Please design the catch tray under a titration cell and a small acid bottle. It lies on a flat cabinet floor; take the centre of the cell's stand, at floor level, as datum.

The stand rests on four round posts, 10 mm across and 10 mm high, at the corners of a rectangle 120 mm wide and 80 mm deep about the datum. They must stand on the floor itself, inside the tray's area. An M5 screw through each post holds the stand down. The acid bottle hangs 67 mm left of the datum and 46 mm behind it, and its foot, from which a leak would drip, is 30 mm across.

The room is 200 mm wide and 150 mm deep. Two nuts, 6.5 mm across and 3 mm high with their screws, stand on the floor 88 mm to either side and 68 mm in front of the datum.

At worst 120 ml of acetic acid solution and sulfuric acid run out, and none may reach the floor. 200 a year.

Four posts have to pass through a tray that must not leak. A hole in the floor of the tray would need a seal, so each post passes at the top of a hollow boss, above the liquid.

The boss tops lie at 9.2 mm, 0.8 mm under the stand's feet on their 10 mm posts. With a 1.6 mm skin the liquid can be 7.6 mm deep. At 170 × 132 mm over the rim that gives about 157 ml, less 15 ml for the bosses: 142 ml for a 120 ml spill. The 14 mm rim stands higher than the bosses against splashes. Corners of 14 mm radius clear the two nuts.

The bosses keep out standing liquid, but not drips. The acid bottle hangs right over the left rear post, 9 mm off its axis, and a cracked cell would run down the stand. Bosses that end 0.3 mm under the feet, with no seal, would let acid creep under a foot and through the 0.25 mm gap round its post, or down along the screw, to the floor. So a washer of soft expanded PTFE, 10 × 16 × 1.5 mm, is pressed to 0.8 mm between each boss and foot, and stays pressed where the drawn sheet is 0.3 mm too low; another, 5 × 10 mm, goes under each screw's head. PTFE settles under load, so the screws are tightened again after a day.

Polypropylene bears both acids. A sheet drawn hot over one tool makes a skin without seams, and 200 a year wouldn't repay an injection mould. The walls lean 8 degrees and the bosses taper from 28 to 18 mm, so the tray comes off its tool. The 10.5 mm post holes are drilled afterwards.

CAD program (CadQuery, mm):

```python
"""Drip tray. One seamless skin. The stand's posts pass it at the tops of four bosses, above the level of all that cell and acid bottle can spill."""

from math import radians, tan
import cadquery as cq

WELL_HOLES = (120, 80, 2, 2)
DRIP_SIZE, DRIP_WALL, DRIP_CORNER, DRIP_DRAFT, DRIP_BOSS_D, DRIP_POST_D, DRIP_POST_H = (170, 132, 14), 1.6, 14, 8, (28, 18), 10, 10
DRIP_SEAL_H = 0.8  # the PTFE washer pressed between a boss and the stand's foot


def drip_body(inset=0, top=DRIP_SIZE[2]):
    """The solid inside the tray's outer face, or inset from it."""
    (width, depth, rim), lean = DRIP_SIZE, tan(radians(DRIP_DRAFT))
    (foot, crown), boss_h = DRIP_BOSS_D, DRIP_POST_H - DRIP_SEAL_H - DRIP_WALL

    def plan(z):
        more = (z - rim) * lean - inset
        sketch = cq.Sketch().rect(width + 2 * more, depth + 2 * more).vertices().fillet(DRIP_CORNER + more)
        return sketch.reset().moved(cq.Location(cq.Vector(0, 0, z)))

    body = (
        cq.Workplane("XY")
        .placeSketch(plan(inset), plan(top))
        .loft()
        .faces("<Z")
        .edges()
        .fillet(4 - inset)
    )
    boss = cq.Solid.makeCone((foot + inset) / 2, (crown + inset) / 2, boss_h)
    bosses = (
        cq.Workplane("XY", origin=(0, 0, inset))
        .rarray(*WELL_HOLES)
        .eachpoint(lambda place: boss.moved(place), True)
    )
    return body.cut(bosses)


post_holes = cq.Workplane("XY").rarray(*WELL_HOLES).circle((DRIP_POST_D + 0.5) / 2).extrude(DRIP_POST_H)

tray = (
    drip_body()
    .cut(drip_body(DRIP_WALL, DRIP_SIZE[2] + 1))
    .cut(post_holes)
)

result = tray
```
